Two 20 mm square side rails of a welded aluminium rover frame stand 514 mm apart, inside to inside, and this part ties them together at deck height. The rear edge of the 2 mm deck ends on its centreline. M3 screws come down 5 mm ahead of that line, at the middle, at 75 mm and at 180 mm to either side; the middle three also hold the foot of a light camera mast. A hand may press on the deck with 300 N. Two are needed a year.

Welding to 20 mm square rails suggests the same section: the faces come flush, and the deck lies flat across the joint. I saw 20 × 20 × 3 mm tube in 6061-T6 to 514 mm.

With 300 N at mid-span and the ends taken as free to turn, the moment is 300 × 0.514 / 4 = 39 Nm. The plain section has 1,013 mm³, so the stress is 38 MPa, a little more at the middle hole. That is low enough for metal softened by welding.

The wall thickness also serves the screws: 3 mm holds six turns of an M3 thread, so no nuts are needed inside a closed tube. All five holes go through the top wall only. They lie 5 mm off centre, as the deck's edge demands, and still open into the hollow, because the side wall starts 7 mm from the centreline.

CAD program (FreeCAD, mm):

```python
"""Mast rail."""

import FreeCAD as App
import Part
from FreeCAD import Vector

SEAM = -207
HALF_W = 280
WALL = 3
RAIL = 20
RAIL_WALL = 3
CROSS_HALF = HALF_W - WALL - RAIL
DECK_SEAM_SCREWS = (-180, 180)
MAST_X = -169
FOOT_SCREW_X = 33
FOOT_SCREW_Y = (-75, 0, 75)
DOWN = Vector(0, 0, -1)


def lid_holes(places, y=0):
    return [Part.makeCylinder(3 / 2, RAIL_WALL, Vector(x, y, RAIL / 2), DOWN) for x in places]


MAST_RAIL_HOLES = lid_holes(FOOT_SCREW_Y + DECK_SEAM_SCREWS, MAST_X - FOOT_SCREW_X - SEAM)
length = 2 * CROSS_HALF

bore = RAIL - 2 * RAIL_WALL
part = Part.makeBox(length, RAIL, RAIL, Vector(-length / 2, -RAIL / 2, -RAIL / 2))
part = part.cut(Part.makeBox(length, bore, bore, Vector(-length / 2, -bore / 2, -bore / 2)))
part = part.cut(MAST_RAIL_HOLES)

result = part
Part.show(result)
```
